Fills the right half of the gap between two metal cheeks of a wheelchair's backrest link, so that fingers and dirt stay out. Datum: the link's middle plane and the centre of its lower round end (mm).
- The right cheek's inner face lies 14 from the middle plane. Its outline is two half circles of radius 35, centred 161 apart.
- Below 9 under the datum a solid lever foot fills the gap. Cables enter at the front, just above it.
- An actuator and cables inside need 60 between front and rear walls.
- At the upper centre a hub of 20 diameter turns. Its blade, 16 wide and central, swings through 90 degrees over the upper end. Behind the hub, its crank and the actuator's fork, 20 wide and central, swing out to 34 from the hub's centre.
- A fixed 12 pin crosses at 24 ahead, 144 up.
- No load but a pressing hand. Must come off for service.
- 60 a year.

This is a cover with an awkward outline and no load, so it is printed in PETG. It lies with its cheek side on the printer's bed, and the wall then rises 14 mm without supports.

The wall is 3 mm thick and follows the cheeks 0.5 mm inside their edge. That leaves 63 mm inside for actuator and cables. It stops 0.1 mm short of the middle plane, so it does not push against the left half. The cover is glued to the right cheek and comes off with it for service.

At the rear the wall begins 0.5 mm above the lever's foot. At the front it begins 12 mm above it, and this gap is the cables' way in.

Around the upper end, from 135 mm up, the wall is cut back to 11.5 mm from the middle plane. The blade swings there with 3.5 mm beside it, and the actuator's fork with 1.5 mm. What remains is a 2.5 mm flange against the cheek. It has a 22 mm hole round the hub and a 12.6 mm hole for the pin.

With the left half, this cut leaves a slot 23 mm wide round the upper end, open ahead of the blade and behind it. Left open, it would let in fingers and dirt, and the moving blade or crank could crush a finger. The blade sweeps this slot, so no fixed wall can close it.

The blade's designer is therefore asked for a folding rubber boot, 1.5 mm thick, that is drawn over the link's whole upper end. Its lower rim grips the link, 54 by 70 mm there, at 109 mm up. Its upper rim grips the blade, and the cables beside it, 45 mm from the hub's centre. As the blade swings, the boot's front has to reach from 40 to 102 mm and its rear from 106 to 161 mm. Its folds stand outward, 8 mm at most, to clear the backrest. The boot lies on the cheeks' edges, 35 mm from the hub's centre, and so stays outside the crank's reach of 34 mm. The backrest must not be driven without it. Rubber yields, so the first boot is pressed towards the slot with a wooden peg while the blade swings. If the peg is caught, the boot must be stiffer.

To hold the boot's lower rim, the wall has a groove at the front and at the rear, from 106 to 112 mm up. It is 1 mm deep and leaves 2 mm of wall. The cheeks have no groove, and their edges stand 1.5 mm above its floor, so a plain rim would only bridge it. The boot's rim therefore needs a rib inside, at the front and at the rear, that drops between the cheeks into the groove: 27 mm long, 5 mm high and 1.5 mm thick. The left half needs the same groove. For service the rim is pulled out and the boot rolled back towards the blade.

CAD program (build123d, mm):

```python
"""Right link strip."""

import math
from build123d import *

LINK_L = 161
LINK_R = 35
LINK_IN = 14
LINK_STOP = (-24, 144)
BOOT_GROOVE = (106, 112, 1)  # from, to and depth: it holds the rim of the boot over the link's upper end
BLADE_R = 10
STOP_R = 6
PLAY = 0.3
CUT = Mode.SUBTRACT


def sin(a):
    return math.sin(math.radians(a))


def cos(a):
    return math.cos(math.radians(a))


def tan(a):
    return math.tan(math.radians(a))


def polar(r, a, about=(0, 0)):
    return (about[0] + r * cos(a), about[1] + r * sin(a))


def outline(*corners):
    """A face through corners (x, y) or (x, y, radius)."""
    points, arcs = [Vector(c[0], c[1]) for c in corners], []
    for k, (c, p) in enumerate(zip(corners, points)):
        a, b = (points[k - 1] - p).normalized(), (points[(k + 1) % len(points)] - p).normalized()
        r, half = (c[2] if len(c) > 2 else 0), a.get_angle(b) / 2
        arcs.append((p + a * (r / tan(half)), p + (a + b).normalized() * (r / sin(half) - r), p + b * (r / tan(half))) if r else (p, None, p))
    edges = []
    for (start, mid, end), following in zip(arcs, arcs[1:] + arcs[:1]):
        edges += [Edge.make_three_point_arc(start, mid, end)] if mid is not None else []
        edges += [Edge.make_line(end, following[0])] if (following[0] - end).length > 1e-6 else []
    return upward(Face(Wire(edges)))


def upward(face):
    return face if face.normal_at().Z > 0 else -face


def oblong(x0, x1, y0, y1, r=0):
    return outline((x0, y0, r), (x1, y0, r), (x1, y1, r), (x0, y1, r))


def disc(r, at=(0, 0)):
    return Face(Wire.make_circle(r, Plane((at[0], at[1], 0))))


def hull(*circles):
    """The face inside a belt round circles (x, y, r), taken anticlockwise."""
    pairs = list(zip(circles, circles[1:] + circles[:1]))
    ways = [math.degrees(math.atan2(b[1] - a[1], b[0] - a[0]) - math.acos((a[2] - b[2]) / math.dist(a[:2], b[:2]))) for a, b in pairs]
    edges = []
    for (a, b), before, way in zip(pairs, ways[-1:] + ways, ways):
        edges += [Edge.make_three_point_arc(*(polar(a[2], before + f * ((way - before) % 360), a) for f in (0, 0.5, 1))), Edge.make_line(polar(a[2], way, a), polar(b[2], way, b))]
    return upward(Face(Wire(edges)))


def stadium(a, b, r):
    return hull((*a, r), (*b, r))


def pad(sketch, a, b, plane=Plane.XY, mode=Mode.ADD):
    extrude([f.moved(plane.offset(a).location) for f in sketch.faces()], amount=b - a, dir=plane.z_dir, mode=mode)


def pocket(sketch, a, b, plane=Plane.XY):
    pad(sketch, a, b, plane, CUT)


def holes(points, d, a, b, plane=Plane.XY):
    """Holes of diameter d from a to b along the plane's normal."""
    extrude([disc(d / 2, p).moved(plane.offset(a).location) for p in points], amount=b - a, dir=plane.z_dir, mode=CUT)


def link_outline(r):
    return stadium((0, 0), (0, LINK_L), r)


def make_left_link_strip():
    r = LINK_R - 0.5
    with BuildPart() as strip:
        pad((link_outline(r) - link_outline(r - 3)) & outline((-40, 3), (0, 3), (0, -8.5), (40, -8.5), (40, 250), (-40, 250)), 0.1, LINK_IN)
        pad(link_outline(r - 1) & oblong(-40, 40, LINK_L - 44, 250), LINK_IN - 2.5, LINK_IN)
        holes([(0, LINK_L)], 2 * BLADE_R + 2, 0, LINK_IN)
        holes([LINK_STOP], 2 * (STOP_R + PLAY), 0, LINK_IN)
        low, high, deep = BOOT_GROOVE
        for s in (1, -1):
            pocket(oblong(s * (r - deep), s * 40, low, high), 0, LINK_IN)
        pocket(oblong(-LINK_IN + 2.5, LINK_IN - 2.5, LINK_L - 26, 260, 8), -50, 50, Plane((0, 0, 0), x_dir=(0, 0, 1), z_dir=(-1, 0, 0)))
    return strip.part


part = make_left_link_strip()
plane = Plane.XY

with BuildPart() as other:
    add(part)
    mirror(about=plane, mode=Mode.REPLACE)

result = other.part
```
